On the flat red back of a toy beetle, a black marking must suggest the middle spot and the parting between the wings. Measured from the middle of the round body with x toward the tail, it has the room between a window that ends at x −22.2 and a switch notch that starts at x 29; open screw holes lie at (−9.5, ±15.5), and other spots, 21 mm across, at (12.5, ±21.5). Buyers apply it by hand, indoors, and 30,000 are needed yearly.

Spot and parting line are one piece of black self-adhesive PVC film, 0.1 mm thick. Cut apart, they would depend on the buyer to line them up; together, the line also shows whether the spot sits square.

The spot is 22 mm across and belongs at x −4.5, where it stays about 4 mm clear of the screw holes. The line is 1.5 mm wide and 49 mm long. It starts 2.2 mm behind the window, so a slightly crooked sticker does not hang into the opening, and runs to the edge of the switch notch.

The shape is a closed outline without holes, so a simple steel-rule die kiss-cuts it on its backing.

The model, in build123d:

```python
"""Centre sticker. The origin is the middle of the spot, which belongs at x -4.5 from the middle of the round body."""

from build123d import *

NOTCH_X = 29
FILM_T = 0.1
CENTRE_SPOT_X, CENTRE_SPOT_D = -4.5, 22
LINE_FRONT, LINE_W = -20, 1.5


def centre_sticker_outline():
    with BuildSketch() as spot:
        Circle(CENTRE_SPOT_D / 2)
        with Locations((LINE_FRONT - CENTRE_SPOT_X, 0)):
            Rectangle(NOTCH_X - LINE_FRONT, LINE_W, align=(Align.MIN, Align.CENTER))
    return spot.sketch


with BuildPart() as sticker:
    extrude(centre_sticker_outline(), amount=FILM_T)

result = sticker.part
```
